Rear half of a small vane actuator's housing, 3,000 a year. Datum: the joint face and axis; angles run from midway between the ports.

- Closes half of a chamber of 28.4 mm bore, 10 mm deep here; the vane's lip needs a 2.5 mm corner radius. Air 0.7 MPa, 5 to 60 °C. A film of anaerobic flange sealant shuts the joint.
- Holds a 7 × 14 × 3.5 bearing flush with the chamber floor, under 340 N.
- Seals a 6 mm shaft with a 1.5 mm O-ring and a 10.4 × 0.3 back-up ring.
- Outside 42 mm; rear face at 15 mm, with a 14 h9 pilot 1.5 high.
- On a 36 mm circle: M4 body screws with 6 mm heads at 0, 120, 240°; M4 threads and 7.2 mm lugs, 4.35 deep, of rear units at 60, 180, 300°; 3 mm dowels, 10 mm long here, at 85 and 275°.
- Two 2.5 mm pins in the floor at radius 10.5, ±17°. They key the stopper, a fixed block that stands in front of the ports, so the vane's lip never passes these.
- M5 ports at ±25°, 6 mm from the joint.

Almost everything here is round about one axis, so the part is turned from aluminium 6061-T6, then drilled and milled, and anodised with its fits masked.

From the chamber outward each bore is narrower than the last: bearing, back-up ring, O-ring gland, shaft hole. All are cut from one side, and the bearing can't touch the gland. The gland is 8.6 mm across, which squeezes the cord 0.2 mm, or 13%. It runs 0.7 mm into the pilot, so the rear wall can stay at 5 mm.

Six equal pockets, 7.5 wide and 4.5 deep, take either screw heads or lugs. They come close to the chamber: the 2.5 mm corner radius leaves 1.4 mm of wall, where a sharp corner would leave 0.5.

The joint face is flat from bore to rim, and the bore's edge has no chamfer, which would leak under the lip. The wall at the ports is too thin for a blind thread, so the M5 tap runs right through. The dowel holes have 0.03 mm of play for a slip fit.

The model, in build123d:

```python
"""Rear body 20. Origin: middle of the split face, which is flat from bore to rim and is the joint's only seat."""

from dataclasses import dataclass
from math import cos, radians, sin
from build123d import *

@dataclass(frozen=True)
class Bearing:
    """A deep-groove ball bearing of the catalogue."""
    name: str
    bore: float
    outside: float
    width: float
    grams: float

    @property
    def race_d(self):
        return self.bore + 2 * SHOULDER


@dataclass(frozen=True)
class Frame:
    """The sizes that change with the frame size."""
    size: int
    body_d: float
    body_l: float
    split: float
    pilot_d: float
    front_pilot: float
    rear_pilot: float
    bolt_circle: float
    bolt: float
    pocket_w: float
    pocket_h: float
    port_z: float
    spot_d: float
    shaft_d: float
    front_end: float
    rear_end: float
    flat_depth: float
    front_flat: float
    rear_flat: float
    flange_h: float
    bore_d: float
    front_corner: float
    rear_corner: float
    hub_d: float
    front_bearing: Bearing
    rear_bearing: Bearing
    o_ring_d: float
    blade_t: float
    vane_t: float
    pin_d: float
    pin_r: float
    dowel_l: float
    untapped: float
    rib_w: float
    body_screw: float
    base_screw: float

    def bearing(self, way):
        return self.rear_bearing if way > 0 else self.front_bearing

    @property
    def front_wall(self):
        return self.front_bearing.width + BEARING_WALL

    @property
    def chamber_l(self):
        return self.body_l - self.front_wall - REAR_WALL

    @property
    def middle(self):
        return self.front_wall + self.chamber_l / 2

    @property
    def rear_l(self):
        return self.body_l - self.split

    @property
    def core_d(self):
        return round(self.bolt - PITCH[self.bolt], 2)

    @property
    def gland_d(self):
        return self.shaft_d + 2 * GLAND_H

    @property
    def relief_d(self):
        return self.gland_d + 2 * RELIEF_W

    @property
    def bearing_d(self):
        """Both ends of the hub are sized for the larger bearing, so that the air puts no thrust on the shaft."""
        return max(self.front_bearing.outside, self.rear_bearing.outside)

    @property
    def flare_d(self):
        return self.bearing_d + 2 * SLEEVE_T

    @property
    def flat_x(self):
        return self.shaft_d / 2 - self.flat_depth


MR126 = Bearing("MR126 open", 6, 12, 3, 1.3)
B687 = Bearing("687 open", 7, 14, 3.5, 2.1)
S20 = Frame(size=20, body_d=42, body_l=29, split=14, pilot_d=14, front_pilot=4.5, rear_pilot=1.5,
            bolt_circle=36, bolt=4, pocket_w=7.5, pocket_h=4.5, port_z=20, spot_d=9,
            shaft_d=6, front_end=20, rear_end=10, flat_depth=0.5, front_flat=10, rear_flat=7, flange_h=4.5,
            bore_d=28.4, front_corner=2.5, rear_corner=2.5, hub_d=9, front_bearing=MR126, rear_bearing=B687, o_ring_d=5.8,
            blade_t=2.5, vane_t=4.4, pin_d=2.5, pin_r=10.5, dowel_l=16, untapped=0.5, rib_w=7.5, body_screw=16, base_screw=12)
PITCH = {2: 0.4, 2.5: 0.45, 3: 0.5, 4: 0.7, 5: 0.8}  # ISO 261 coarse threads
SCREW_PLAY = 0.3  # clearance holes, ISO 273 fine for M4 and M5
EDGE = 0.3
PILOT_FIT = 0.02  # pilots to ISO 286 h9
SHAFT_GAP = 0.25
PORT_THREAD, PORT_ANGLE, SPOT_DEPTH = 5, 25, 0.8  # M5 x 0.8 ports for gasket fittings
PORT_FULL, TAP_LEAD = 4.2, 2  # whole thread for a fitting's stud of 4, and the pitches of the tap's lead beyond it
PORT_TAPPED = PORT_FULL + TAP_LEAD * PITCH[PORT_THREAD]
BEARING_WALL, REAR_WALL = 1, 5
BODY_SCREW = 4
SPLIT_SINK_D = 4.5
GLAND_H = 1.3
GLAND_W = 1.8
RELIEF_W = 1
RELIEF_H = 0.4
LEAD_IN = 0.4
LEAD_IN_W = 0.2
HOUSING_GRIP = 0.01
PIN_ANGLE = 17
PIN_DEPTH = 2.4
PIN_GRIP = 0.02
DOWEL_D, DOWEL_DEPTH, DOWEL_PLAY, DOWEL_ROOM, REAM_STOCK, REAM_ROOM = 3, 6, 0.03, 0.5, 0.2, 0.5
DOWELLED = (85, 275)  # not opposite each other, so that the halves close one way only
SHOULDER = 0.8
SLEEVE_T = 1
SCREWED, TAPPED = (0, 120, 240), (60, 180, 300)
UP = (Align.CENTER, Align.CENTER, Align.MIN)
DOWN = (Align.CENTER, Align.CENTER, Align.MAX)


def polar(r, angle):
    return r * cos(radians(angle)), r * sin(radians(angle))


def radial(r, angle, z):
    """A plane at radius r whose normal points away from the axis."""
    return Plane((*polar(r, angle), z), x_dir=(0, 0, 1), z_dir=(*polar(1, angle), 0))


def outline(points, plane=Plane.XZ):
    """A closed sketch; a point with a third number is reached by an arc of that radius, clockwise if positive."""
    with BuildSketch(plane) as sketch:
        with BuildLine():
            for a, b in zip(points, points[1:] + points[:1]):
                if len(b) == 3:
                    RadiusArc(a[:2], b[:2], b[2])
                else:
                    Line(a[:2], b)
        make_face()
    return sketch.sketch


def pockets(f, width, angles, z=0):
    """Round-ended pockets on the bolt circle, open at the rim."""
    with BuildSketch(Plane.XY.offset(z)) as sketch:
        for angle in angles:
            with Locations(polar((f.bolt_circle + width) / 2, angle)):
                SlotCenterToCenter(width, width, rotation=angle)
    return sketch.sketch


def bolts(f, angles, z):
    return [(*polar(f.bolt_circle / 2, angle), z) for angle in angles]


def pins(f, z):
    return [(*polar(f.pin_r, side * PIN_ANGLE), z) for side in (1, -1)]


def reamed(d, fit, depth):
    """The blind hole for a pin of diameter d, fit larger: lead-in, reamed seat and the drill's run-on. Its mouth is at z = 0."""
    seat, drill = (d + fit) / 2, (d - REAM_STOCK) / 2
    with BuildPart() as hole:
        revolve(outline([(0, EDGE), (seat + 2 * EDGE, EDGE), (seat, -EDGE), (seat, -depth), (drill, -depth),
                         (drill, -depth - REAM_ROOM), (0, -depth - REAM_ROOM)]), Axis.Z)
    return hole.part


def chamber_end(f, corner, floor, face, way):
    """Chamber corner, floor, bearing bore, back-up ring's seat, O-ring gland and shaft hole, each narrower than the last."""
    bore, seat, hole = f.bore_d / 2, (f.bearing(way).outside - HOUSING_GRIP) / 2, f.shaft_d / 2 + SHAFT_GAP
    relief, gland = f.relief_d / 2, f.gland_d / 2
    stop = floor + way * f.bearing(way).width
    ledge = stop + way * RELIEF_H
    lip = ledge + way * GLAND_W
    return [(bore, floor - way * corner), (bore - corner, floor, -way * corner),
            (seat + LEAD_IN_W, floor), (seat, floor + way * LEAD_IN), (seat, stop), (relief, stop), (relief, ledge),
            (gland + LEAD_IN_W, ledge), (gland, ledge + way * LEAD_IN), (gland, lip), (hole, lip), (hole, face)]


def rear_outside(f):
    pilot, rim, top = (f.pilot_d - PILOT_FIT) / 2, f.body_d / 2, f.rear_l + f.rear_pilot
    return [(pilot - EDGE, top), (pilot, top - EDGE), (pilot, f.rear_l), (rim - EDGE, f.rear_l), (rim, f.rear_l - EDGE),
            (rim, EDGE), (rim - EDGE, 0)]


def rear_inside(f):
    return [(f.bore_d / 2, 0), *chamber_end(f, f.rear_corner, f.rear_l - REAR_WALL, f.rear_l + f.rear_pilot, 1)]


def dowel_reach(f):
    return f.dowel_l - DOWEL_DEPTH + DOWEL_ROOM


def port_drilled(f):
    """A port is drilled right through, behind the stopper, where no lip passes."""
    return (f.body_d - f.bore_d) / 2


def port_tapped(f):
    """The tap runs right through where it would leave less than half a pitch of wall."""
    pitch, left = PITCH[PORT_THREAD], port_drilled(f) - SPOT_DEPTH - PORT_TAPPED
    return PORT_TAPPED if left > pitch / 2 else port_drilled(f) + TAP_LEAD * pitch


f = S20

pin_hole, dowel_hole = reamed(f.pin_d, -PIN_GRIP, PIN_DEPTH), reamed(DOWEL_D, DOWEL_PLAY, dowel_reach(f))
with BuildPart() as body:
    revolve(outline(rear_outside(f) + rear_inside(f)), Axis.Z)
    extrude(pockets(f, f.pocket_w, SCREWED + TAPPED, f.rear_l), -f.pocket_h, mode=Mode.SUBTRACT)
    for angles, through in ((SCREWED, BODY_SCREW + SCREW_PLAY), (TAPPED, f.core_d)):
        with Locations(*[Pos(at) * Rot(X=180) for at in bolts(f, angles, 0)]):
            CounterSinkHole(through / 2, SPLIT_SINK_D / 2, counter_sink_angle=90)
    with Locations(*bolts(f, TAPPED, f.untapped)):
        Cylinder(f.bolt / 2, f.rear_l, align=UP, mode=Mode.SUBTRACT)
    with Locations(*[Pos(at) * Rot(X=180) for at in pins(f, f.rear_l - REAR_WALL)]):
        add(pin_hole, mode=Mode.SUBTRACT)
    with Locations(*[Pos(at) * Rot(X=180) for at in bolts(f, DOWELLED, 0)]):
        add(dowel_hole, mode=Mode.SUBTRACT)
    with Locations(*[radial(f.body_d / 2 - SPOT_DEPTH, side * PORT_ANGLE, f.port_z - f.split) for side in (1, -1)]):
        Cylinder(f.spot_d / 2, 2 * SPOT_DEPTH, align=UP, mode=Mode.SUBTRACT)
        Cylinder(PORT_THREAD / 2, port_tapped(f), align=DOWN, mode=Mode.SUBTRACT)
        Cone(PORT_THREAD / 2, PORT_THREAD / 2 + EDGE, EDGE, align=DOWN, mode=Mode.SUBTRACT)
        Cylinder((PORT_THREAD - PITCH[PORT_THREAD]) / 2, port_drilled(f), align=DOWN, mode=Mode.SUBTRACT)

result = body.part
```
